- One of two side plates of a welded box arm that lifts a glass pane.
- Datum: the root pivot, x along the arm, y toward its back.
- Pivot tubes, 56 mm in diameter, at (0, 0) and (564, 0).
- Bosses for cylinder pins, 50 mm in diameter, at (16, 128) and (536, −82).
- Two webs, 6 mm thick and 90 mm wide, join the cheeks at y = 30 to 36 and −30 to −36.
- Each cylinder pushes with up to 88 kN, roughly along the arm, shared by both cheeks.
- Hands touch the edges. The tumbler takes pieces up to 300 mm.
- Outdoors; 120 a year.

The pivots and bosses fix four points, and the outline runs close round them. The beam is 84 mm deep, which leaves 14 mm round the pivot tubes. Each lug has a 38 mm radius, with 13 mm round its boss. Hollow curves of 55 and 42 mm lead into the lugs, so there is no sharp inner corner.

Bending is worst beside the upper lug, where 88 kN acts 128 mm off the centreline: 11.3 kN·m. Two 10 mm cheeks with their webs have a section modulus of 52 cm³, so the stress is about 220 MPa, plus about 32 MPa direct. That stays under the 355 MPa yield of S355.

The plate is laser-cut, with holes 0.3 mm over size for welding in the tubes and bosses. At almost 650 mm it is too long for the tumbler, so a mill breaks the outline's edges on both faces. Paint follows after welding.

The part in CadQuery (millimetres):

```python
"""Arm cheek."""

import math
import cadquery as cq

ARM_L = 564
WELD_GAP = 0.3  # a boss in its cut hole
CHEEK_T = 10
ARM_DEPTH = 84
ARM_LUG_R = 38
UPPER_LUG, LOWER_LUG = (16, 128), (536, -82)
BOSS_D = 50
PIVOT_D = 56


def belt(*discs):
    """The outline that runs anticlockwise round (x, y, r) discs: r < 0 is a hollow curve, r = 0 a corner."""
    spans = []
    for (x0, y0, r0), (x1, y1, r1) in zip(discs, discs[1:] + discs[:1]):
        heading = math.atan2(y1 - y0, x1 - x0) - math.asin((r1 - r0) / math.hypot(x1 - x0, y1 - y0))
        out = cq.Vector(math.sin(heading), -math.cos(heading))
        spans.append((cq.Vector(x0, y0) + out * r0, cq.Vector(x1, y1) + out * r1))
    shape = cq.Workplane("XY").moveTo(spans[0][0].x, spans[0][0].y)
    for (_, end), (following, _) in zip(spans, spans[1:] + spans[:1]):
        shape = shape.lineTo(end.x, end.y)
        if (following - end).Length > 1e-6:
            shape = shape.tangentArcPoint((following.x, following.y), relative=False)
    return shape.close()


edge = ARM_DEPTH / 2
result = (
    belt(
        (0, 0, edge),
        (454, -2 * edge, -edge),
        (*LOWER_LUG, ARM_LUG_R),
        (ARM_L, 0, edge),
        (108, edge + 55, -55),
        (*UPPER_LUG, ARM_LUG_R),
    )
    .extrude(CHEEK_T)
    .faces(">Z")
    .workplane(origin=(0, 0, 0))
    .pushPoints([(0, 0), (ARM_L, 0)])
    .hole(PIVOT_D + WELD_GAP)
    .pushPoints([UPPER_LUG, LOWER_LUG])
    .hole(BOSS_D + WELD_GAP)
)
```
